On the outside of a brace's ankle, one part has to hide two flush screw heads, 43 and 72 mm above the pivot, and also keep the pivot from being drawn inward out of its bore. The strut behind it is flat, 52 mm wide up to 85 mm above the pivot and a 30 mm bar from there on, along which a rail comes down as far as 90 mm above the pivot; at the bottom it tapers to an 18 mm radius round the pivot, and it has M4 threads 20 mm to each side at 34 mm and 14 mm to each side at 68 mm; the pivot is 12 mm thick, ends flush with the strut and has an M6 thread whose screw can pull with about 2.5 kN when the foot is loaded sideways. It is knocked about indoors and seen by everyone, and we make 100 a year.

The pivot's screw needs something to pull against that is wider than the 12 mm bore. A flat plate over the whole strut end does that and hides the other screws as well.

I make it 3 mm thick. The M6 head, about 10.5 mm across, lies over the open bore, so the plate works in shear round it: 2,500 N / (π × 10.5 × 3) is about 25 MPa. Aluminium 6061-T6 carries that with ease. The centre hole is 6.6 mm, so the pivot can't follow its screw.

The outline copies the strut's wide end, so no edge stands out sideways to catch on clothes. The top edge does stand 3 mm proud of the bar that runs on above it, and stops 5 mm short of the rail at its lowest. Four 4.5 mm holes clear the M4 screws. With no bends and no threads it comes straight off the laser, is tumbled to take the edges off, and is anodised black. The same plate fits both legs, because it is symmetrical.

The model, in CadQuery:

```python
"""Ankle cover."""

import math
import cadquery as cq

CLEAR = {3: 3.4, 4: 4.5, 5: 5.5, 6: 6.6, 8: 9}
ANKLE_W, ANKLE_UP, ANKLE_R, ANKLE_TAPER, ANKLE_COVER_T = 52, 85, 18, 30, 3
ANKLE_SCREWS = [(-20, 34), (20, 34), (-14, 68), (14, 68)]

half, slope = ANKLE_W / 2, math.radians(ANKLE_TAPER)
tip = -ANKLE_R / math.sin(slope)
waist = tip + half / math.tan(slope)

# Ends of the arcs at the tip and the waist
tip_x, tip_y = ANKLE_R * math.cos(slope), -ANKLE_R * math.sin(slope)
run = 20 * math.tan(slope / 2)
waist_x, waist_y = half - run * math.sin(slope), waist - run * math.cos(slope)

cover = (
    cq.Workplane("XY")
    .moveTo(-tip_x, tip_y)
    .threePointArc((0, -ANKLE_R), (tip_x, tip_y))
    .lineTo(waist_x, waist_y)
    .tangentArcPoint((half, waist + run), relative=False)
    .lineTo(half, ANKLE_UP - 4)
    .tangentArcPoint((half - 4, ANKLE_UP), relative=False)
    .lineTo(-half + 4, ANKLE_UP)
    .tangentArcPoint((-half, ANKLE_UP - 4), relative=False)
    .lineTo(-half, waist + run)
    .tangentArcPoint((-waist_x, waist_y), relative=False)
    .close()
    .extrude(ANKLE_COVER_T)
)

cover = (
    cover.faces(">Z")
    .workplane(origin=(0, 0, 0))
    .pushPoints(ANKLE_SCREWS)
    .hole(CLEAR[4])
    .faces(">Z")
    .workplane(origin=(0, 0, 0))
    .hole(CLEAR[6])
)

result = cover
```
